Two angular contact bearings, 20 x 37 x 9 mm with 15° contact angle, stand back to back at the front of a 24,000 rpm router spindle. This part holds their outer rings apart.

- Inner rings: kept apart by a steel spacer 10.000 mm long and 24 mm across, which turns with the shaft.
- Preload: the bearings have the right preload when both gaps are equal and the rings are unstressed. The shaft grips the inner rings by 0.002 mm, and about 80 % of that appears as growth of their tracks. This part must cancel the effect.
- Nose: the part slides into the bearings' 37 mm bore.
- The nose's shoulder and the front cap clamp the outer rings outside 33 mm diameter.
- Load: 100 N along the shaft, besides the clamping.
- Temperature: up to 50 K above the room.
- Quantity: 3,000 a year, one per spindle.

Each inner track grows by 0.8 x 0.002 / 2 = 0.0008 mm in radius. At 15° that equals 0.0008 / tan 15° = 0.003 mm along the shaft, or 0.006 mm for the pair. In a back-to-back pair a shorter outer spacer lowers the preload, so this one is 9.994 mm long.

It is turned from C45 steel tube. Its faces are ground as a pair with the inner spacer's, because only the difference between the two lengths counts. Aluminium would outgrow the steel inner spacer by 10 x 11e-6 x 50 = 0.0055 mm when warm and bring most of the unwanted preload back.

The 33 mm bore puts the clamping force in line with the shoulder and the cap, so the rings are not bent. It also clears the turning spacer by 4.5 mm a side. The outside is 36.9 mm, 0.05 mm a side free in the nose, so the spacer slides in.

CAD program (build123d, mm):

```python
"""Outer spacer."""

from build123d import *

SPACER_L = 10
OUTER_SPACER_L = SPACER_L - 0.006  # takes off the preload that the grip adds to the back-to-back pair
OUTER_LAND = 33
OUTER_SPACER = (OUTER_LAND, 36.9)


def half_section(outline):
    with BuildSketch(Plane.XZ) as section:
        Polygon(*[(d / 2, z) for d, z in outline], align=None)
    return section.sketch


def ring_section(inner, outer, start, end):
    return half_section([(inner, start), (outer, start), (outer, end), (inner, end)])


def plain_ring(inner, outer, length):
    with BuildPart() as ring:
        revolve(ring_section(inner, outer, 0, length))
    return ring.part


result = plain_ring(*OUTER_SPACER, OUTER_SPACER_L)
```
